- Closes the cleaning hole of a hydraulic oil tank and carries the suction pipe.
- Datum: the hole's axis.
- Seat: a flat steel ring, 104 mm inside and 150 outside, with six M8 threads equally spaced on a 127 mm circle. The tank wall behind it has a 96 mm hole.
- Gasket: flat rubber, 1 mm thick, the same size as the ring.
- Suction pipe: steel, 38 mm outside, through the middle. It carries a strainer 70 mm across on its inner end and a hose outside.
- The strainer must come out together with the cover.
- Load: 0.35 m of oil, and tugs of about 200 N from the hose.
- Hot oil inside, dust outside; not a drop may leak.
- 40 a year.

Pressure is no issue: 0.35 m of oil pushes on the hole with about 26 N. Tightness depends on pressing the gasket evenly between the screws, so stiffness counts.

The cover is a 6 mm disc of S235, laser-cut and left flat. Its six screws stand 63.5 mm apart, and a thin sheet would bow up between them. At 150 mm across it covers the gasket to its edge.

The middle hole is 38.3 mm, so the pipe slides in and is welded all round, which seals it for good. The 70 mm strainer passes through the 96 mm hole in the wall with 13 mm to spare on each side. Pulling the cover therefore brings pipe and strainer out in one go. The screw holes are 9 mm, enough play for M8 on a welded ring.

The model, in FreeCAD:

```python
"""Tank cover."""

import math

import FreeCAD as App
import Part
from FreeCAD import Vector

CLEAR = {3: 3.4, 4: 4.5, 5: 5.5, 6: 7, 8: 9, 10: 11, 12: 13.5, 16: 17.5}  # ISO 273
LIGHT = 6
TANK_COVER_D = 150
TANK_COVER_PCD = 127
SUCTION_D = 38


def holes(d, spots, depth):
    return [Part.makeCylinder(d / 2, depth, Vector(x, y, 0)) for x, y in spots]


def polar(centre, distance, degrees):
    return centre[0] + distance * math.cos(math.radians(degrees)), centre[1] + distance * math.sin(math.radians(degrees))


def bolt_circle(d, count, start=0, centre=(0, 0)):
    return [polar(centre, d / 2, start + 360 * k / count) for k in range(count)]


TANK_COVER_BOLTS = bolt_circle(TANK_COVER_PCD, 6, 30)
inside = SUCTION_D + 0.3
bolt_hole = CLEAR[8]
t = LIGHT

disc = Part.makeCylinder(TANK_COVER_D / 2, t)
disc = disc.cut(holes(inside, [(0, 0)], t) + holes(bolt_hole, TANK_COVER_BOLTS, t))

result = disc
Part.show(result)
```
